We need a seat for a delivery robot's swivel castor, 3,000 a year. Heights are from the floor, the rest from the castor's swivel axis.

- **Base plate:** its top is at 48 mm. A round-ended opening of 54 mm radius surrounds the axis and runs out to the robot's edge. M4 threads sit at ±77 mm across and ±14 mm fore and aft.
- **Castor:** it seats at 66 mm, with an M12 stem going up and a head 24 mm across flats below. It needs an M12 nut on top.
- **Charging bracket:** it stands on top of your part and needs M4 threads at ±30 mm across, 16 mm toward the robot's outside.
- **Room:** sensors begin 95 mm to each side, and a battery stop 50 mm inboard.

Worst load: a sill hit at speed puts 800 N backward and 600 N upward on the castor's axle, which is 25 mm up and trails by 20 mm. Indoors, dry.

The castor has to sit 18 mm above the plate and across an opening 108 mm wide. One strip bent to a hat does both: laser cut from S235, with sides at 45 degrees and feet out to ±88 mm, then zinc plated. It needs no weld.

The sill hit twists the strip with 800 × 43 + 600 × 20 = 46,400 N mm, half to each side. In a strip 48 mm wide and 4 mm thick that is 3 × 23,200 / (48 × 4²) = 91 MPa of shear. At the edge of the castor's head, the upward force adds 300 × 65 / 128 = 152 MPa of bending. Together they make about 220 MPa, against a yield of 235. In 3 mm sheet the twist alone gives 160 MPa, above the 135 or so that this steel bears in shear.

4 mm also takes the bracket's M4 threads directly. The stem's hole is 12.5 mm, and the feet have 4.5 mm holes.

The model, in FreeCAD:

```python
"""Castor bridge."""

import math

import FreeCAD as App
import Part
from FreeCAD import Vector

BOTTOM = (40, 8)
BOTTOM_TOP = sum(BOTTOM)
TWIN_Y = 192
TWIN_SEAT_Z = 66
TWIN_STEM = 12
BRIDGE_TOP = 42
BRIDGE_FOOT = 88
BRIDGE_W = 48
BRIDGE_SCREW = (77, 14)
PLATE = 4
CONTACT_FOOT_SCREW = (30, -208)
SIDES = (-1, 1)
CLEAR = {2: 2.4, 3: 3.4, 4: 4.5, 5: 5.5, 6: 6.6, 8: 9}  # ISO 273 medium


def corners(x, y):
    return [(sx * x, sy * y) for sx in SIDES for sy in SIDES]


def pair(x, y):
    return [(sx * x, y) for sx in SIDES]


def bends(strip, levels):
    """The edges across the strip at these heights, without those at its ends."""
    found = []
    for e in strip.Edges:
        c = e.CenterOfMass
        if abs(c.y) < 0.01 and abs(c.x) < BRIDGE_FOOT - 1 and any(abs(c.z - z) < 0.01 for z in levels):
            found.append(e)
    return found


def holes(z, points, d, depth=20):
    """Round holes that go through the plane at z, both ways."""
    return [Part.makeCylinder(d / 2, depth, Vector(x, y, z - depth / 2)) for x, y in points]


def make_castor_bridge():
    t = PLATE
    foot_x = BRIDGE_TOP + TWIN_SEAT_Z - BOTTOM_TOP
    m = t / 2 * math.tan(math.radians(22.5))  # mitre of the 45 degree bends
    half = [
        (BRIDGE_TOP + m, TWIN_SEAT_Z + t),
        (foot_x + m, BOTTOM_TOP + t),
        (BRIDGE_FOOT, BOTTOM_TOP + t),
        (BRIDGE_FOOT, BOTTOM_TOP),
        (foot_x - m, BOTTOM_TOP),
        (BRIDGE_TOP - m, TWIN_SEAT_Z),
    ]
    outline = half + [(-x, z) for x, z in half[::-1]]
    points = [Vector(x, -BRIDGE_W / 2, z) for x, z in outline]
    bridge = Part.Face(Part.makePolygon(points + points[:1])).extrude(Vector(0, BRIDGE_W, 0))

    # bent at a radius of one thickness
    bridge = bridge.makeFillet(2 * t, bends(bridge, (BOTTOM_TOP, TWIN_SEAT_Z + t)))
    bridge = bridge.makeFillet(t, bends(bridge, (BOTTOM_TOP + t, TWIN_SEAT_Z)))

    drills = holes(BOTTOM_TOP, corners(*BRIDGE_SCREW), CLEAR[4])
    drills += holes(TWIN_SEAT_Z, [(0, 0)], TWIN_STEM + 0.5)
    drills += holes(TWIN_SEAT_Z, pair(CONTACT_FOOT_SCREW[0], CONTACT_FOOT_SCREW[1] + TWIN_Y), 4)
    return bridge.cut(drills)


result = make_castor_bridge()
Part.show(result)
```
